Design the grip of a welder's chipping hammer. It goes onto the lower end of a straight steel rod, 8 mm in diameter. The rod's end is the datum.

- A guard plate crosses the rod and leaves 120 mm free above the datum.
- The grip is 30 to 40 mm across at its fullest and at least 95 mm long.
- The tool hangs from it on a 6 mm hook, below the rod's end. At most 40 mm is free there.
- In use the hand puts 50 N and a moment of about 10 N·m through the grip into the rod.
- It should soften the blows of chipping.
- It is laid on hot plate and hit by spatter. It must not burn or melt, and should stay cool in a gloved hand.
- Mass: no more than 100 g.
- 50,000 are needed a year.

Hot plate rules out wood and rubber, and a closed steel sleeve passes on heat and shock. A barrel coil of 3.2 mm spring wire weighs 81 g, lets air through and gives under a blow.

The coil has about 18 turns. It swells from the rod to 36.2 mm across in the middle, where the pitch of 7.5 mm leaves 4.3 mm between turns. A CNC coiler varies radius and pitch as it winds.

At each end more than one full turn is wound to 7.92 mm inside, 0.08 mm under the rod. These turns grip the rod and pass on the load. A brazed tack at each end stops the coil from creeping; a weld would crack hard-drawn wire.

The last turn stands upright as a hanging eye, 9.4 mm inside. The rod's end leaves 8 mm of that free for the hook. The stress in the wire is still to be tested.

The model, in FreeCAD:

```python
"""Spring handle."""

import math

import FreeCAD as App
import Part
from FreeCAD import Vector

SHANK_D = 8
GRIP_WIRE = 3.2
GRIP_TIGHT = 0.08  # the end turns grip the shank
GRIP_END_R = (SHANK_D - GRIP_TIGHT + GRIP_WIRE) / 2
GRIP_RADII = (GRIP_END_R, GRIP_END_R, 7, 8.5, 10, 12, 13.5, 15, 16, 16.5)
GRIP_PITCHES = (3.4, 3.5, 4, 5.5, 6.5, 7, 7, 7.5, 7.5)
EYE_R, EYE_ANGLE = 6.3, 305
EYE_TOP = 3  # up from the shank's end


def polar(length, angle):
    a = math.radians(angle)
    return Vector(length * math.cos(a), length * math.sin(a), 0)


radii, pitches = GRIP_RADII + GRIP_RADII[-2::-1], GRIP_PITCHES + GRIP_PITCHES[::-1]
GRIP_ARCS = [(r, p, 180) for a, b, p in zip(radii, radii[1:], pitches) for r in (a, (a + b) / 2)] + [(GRIP_END_R, pitches[-1], 90)]
GRIP_TOP = EYE_TOP + sum(pitch * angle / 360 for _, pitch, angle in GRIP_ARCS)

points, turned = [Vector(-GRIP_END_R, 0, GRIP_TOP)], 180
for radius, pitch, angle in GRIP_ARCS:  # right-hand barrel coil
    centre = points[-1] - polar(radius, turned)
    points += [centre + polar(radius, turned - a) - Vector(0, 0, pitch * a / 360) for a in range(30, angle + 1, 30)]
    turned -= angle
eye = points[-1] - Vector(0, 0, EYE_R)  # the last turn stands upright
for k in range(1, 11):
    a = math.radians(EYE_ANGLE * k / 10)
    points.append(eye + Vector(EYE_R * math.sin(a), 0, EYE_R * math.cos(a)))

path, lengths = Part.BSplineCurve(), len(GRIP_ARCS)
path.interpolate(points)
step = path.length() / lengths
cuts = [path.FirstParameter]
cuts += [path.parameterAtDistance(k * step, path.FirstParameter) for k in range(1, lengths)]
cuts.append(path.LastParameter)
edges = [path.toShape(u0, u1) for u0, u1 in zip(cuts, cuts[1:])]
coil = Part.Wire(edges)

profile = Part.Wire(Part.makeCircle(GRIP_WIRE / 2, points[0], edges[0].tangentAt(cuts[0])))
handle = coil.makePipeShell([profile], True, False)

result = handle
Part.show(result)
```
